This is the ground rail of a crop-spraying drone that weighs 245 N when full. Two are fitted, 600 a year. Distances are from the rail's middle, along it.

- Two leg joints with 20.2 mm bores, which widen to 20.6 mm at their ends, are centred at ±58 mm and are each 36 mm long. An M4 bolt passes through joint and rail at each centre, both in one direction across the rail.
- Foam sleeves of 19 mm bore are pushed on from 77 to 223 mm at each end.
- Rubber end caps follow the sleeves and take 10 mm of rail.
- On uneven ground the craft may come down with its whole weight on one end.
- A sideways knock of 150 N can strike it anywhere.
- It lies in mud and fertiliser.

A landing on one end is the hard case. The rail ends at 233 mm and bears on the narrow middle of its joint at 58 mm, so the full 245 N bends it with 245 × 0.175 = 43 N m. The knock at the same end gives only 150 × 0.175 = 26 N m.

The joints, sleeves and caps all ask for a plain 20 mm round, and a tube gives that with no shaping. In 6061-T6 with a 2 mm wall the section modulus is 464 mm³. The one-ended landing then means 92 MPa, and the tube yields at 128 N m, about three times that load. The bolt hole lies at the same place: even if it faced the ground, 319 mm³ would be left and the stress would be 134 MPa, half of the 276 MPa at which 6061-T6 yields.

It is sawn to 466 mm, which gives each cap its 10 mm. Two 4.5 mm cross holes at ±58 mm are drilled in one jig, so that they lie in the same direction and both legs line up. Anodising protects it from fertiliser.

CAD program (CadQuery, mm):

```python
"""Skid."""

import cadquery as cq

CLEAR = {3: 3.4, 4: 4.5, 5: 5.5}
LEG_D = 20
LEG_Y = 58
SKID_L = 466
SKID_WALL = 2

skid_holes = (
    cq.Workplane("YZ")
    .pushPoints([(-LEG_Y, 0), (LEG_Y, 0)])
    .circle(CLEAR[4] / 2)
    .extrude(LEG_D / 2 + 1, both=True)
)

skid = (
    cq.Workplane("XZ")
    .circle(LEG_D / 2)
    .circle(LEG_D / 2 - SKID_WALL)
    .extrude(SKID_L / 2, both=True)
    .cut(skid_holes)
)

result = skid
```
